Children will press, scratch and smear the clear cover over this handheld's screen, and a 50 N thumb in the middle must not push it onto the display panel, 2.75 mm behind the case's face. It sits flush in a 35.9×52.9 mm recess with 3.85 mm corners, 1.7 mm deep, on 0.2 mm tape round a 31.6×41.8 mm window; the lit area inside that is 30.6×40.8 mm. A 1.5 mm microphone port opens in the recess's floor 25.3 mm above its centre and must hear through the cover. The tape and the case's white floor should not show round the screen. Yearly need: 50,000.

Recess and tape leave 1.5 mm for a flush cover, and the question is whether that is stiff enough. In acrylic, 50 N over the window bends it 0.157 × 50 × 31.6² / (3000 × 1.5³) = 0.8 mm, and the panel is 1.25 mm behind it.

The outline is 35.6 × 52.6 mm with 3.7 mm corners, which leaves 0.15 mm a side in the recess. The edge has 1° of draft, because the lens is injection moulded in polished steel. A slot of 2.6 × 0.8 mm opens over the microphone's port; moulding forms it in the same shot.

Bare acrylic, with a pencil hardness of 2H to 3H, scratches too easily for children's use, so the front gets a hard coat: a UV-cured acrylate, sprayed on about 5 µm thick, with a pencil hardness of at least 4H. So thin a layer changes neither the flush fit nor the microphone's slot. Black screen print on the back, outside the window, hides tape and case, and fingers can't wear it off there.

The model, in build123d:

```python
"""Lens. Its front is hard-coated, and its back is printed black outside the window; coat and print are left off.

Origin in the middle of its back, y up, z toward the user; LENS_Y and MIC_Y are heights above the middle of the case.
"""

from build123d import *

DRAFT = 1
LENS_W, LENS_H, LENS_CORNER, LENS_Y = 35.6, 52.6, 3.7, 9.4
MIC_Y = 34.7
MIC_SLOT = (2.6, 0.8)
LENS_T = 1.5

with BuildPart() as lens:
    with BuildSketch():
        RectangleRounded(LENS_W, LENS_H, LENS_CORNER)
    extrude(amount=LENS_T, taper=DRAFT)
    with BuildSketch():
        with Locations((0, MIC_Y - LENS_Y)):
            SlotOverall(*MIC_SLOT)
    extrude(amount=LENS_T, taper=-DRAFT, mode=Mode.SUBTRACT)

result = lens.part
```
